- Function: one of two plates that hang the upper chain idler inside the top of a lifter's mast, and that stop the carriage if it overruns.
- Datum: the idler's axis.
- Above: a steel plate to weld to, its underside 21 mm up, solid only from 7 mm in front of the axis backwards.
- Around: the mast's bore, from 29 mm in front to 11.6 mm behind.
- Idler: on a 12 mm pin, with 18.6 mm between the cheeks' inner faces.
- Below: the carriage must touch a rubber buffer (5 × 20 × 10 mm high, centred 8 mm in front) at 26 mm under the axis, and steel 3 mm later.
- Loads: the chain pulls the idler down with 3.2 kN, shared by two cheeks. In an overrun the motor pushes the carriage up with about 2 kN.
- Quantity: 1,000 a year.

Each cheek hangs 1.59 kN from its top edge. Only the 18 mm behind the plate's opening can be welded, so the steel there carries 1,590 / (18 × 5) = 18 MPa on average. The pin pulls 2 mm in front of the middle of those 18 mm, which raises the peak to 17.7 × (1 + 6 × 2 / 18) = 29 MPa. An overrun bends the cheek harder: if its 1 kN share of the push all came on the front corner, 28 mm in front of that middle, the bending would be 1,000 × 28 / (5 × 18² / 6) = 104 MPa. A 5 mm plate in S355 has ample strength and is thick enough to seat the buffer.

The outline is a 39 × 44 mm rectangle. It fills the bore's depth with 1 mm free in front and 0.6 mm behind, and ends 23 mm under the axis. There a notch 20.4 mm long and 7 mm deep takes the buffer, which stands 3 mm proud. In an overrun the rubber is squeezed flush, and the steel on both sides of it then takes the push.

The blanks are laser cut. The 12.2 mm pin holes are drilled through both cheeks after welding, because the weld could pull separately drilled holes out of line.

The model, in CadQuery:

```python
"""Head cheek."""

import cadquery as cq

MAST_L = 1650
FOOT_Z = 75
MAST_TOP = FOOT_Z + MAST_L
IDLER_Y = 34
TOP_IDLER_Z = MAST_TOP - 21
CHEEK_T = 5
CHEEK_END = 23
CHEEK_BACK = 11
PIN_HOLE = 12.2
BUFFER_H, BUFFER_L, BUFFER_Y, BUFFER_OUT = 10, 20, 26, 3  # let into the cheeks, which stop the carriage once it is squeezed flush


def idler_cheek(*outline):
    """A cheek about the pin of an idler; y points to the carriage."""
    buffer = (
        cq.Workplane("XY")
        .box(BUFFER_L + 0.4, 2 * BUFFER_H, 2 * CHEEK_T)
        .translate((BUFFER_Y - IDLER_Y, CHEEK_END + BUFFER_OUT, 0))
    )
    return (
        cq.Workplane("XY")
        .polyline([(CHEEK_BACK, CHEEK_END), (6 - IDLER_Y, CHEEK_END), *outline])
        .close()
        .extrude(CHEEK_T / 2, both=True)
        .edges("|Z")
        .edges(">Y")
        .fillet(2)
        .cut(buffer)
        .faces(">Z")
        .workplane(origin=(0, 0, 0))
        .hole(PIN_HOLE)
    )


result = idler_cheek((6 - IDLER_Y, TOP_IDLER_Z - MAST_TOP), (CHEEK_BACK, TOP_IDLER_Z - MAST_TOP))
```
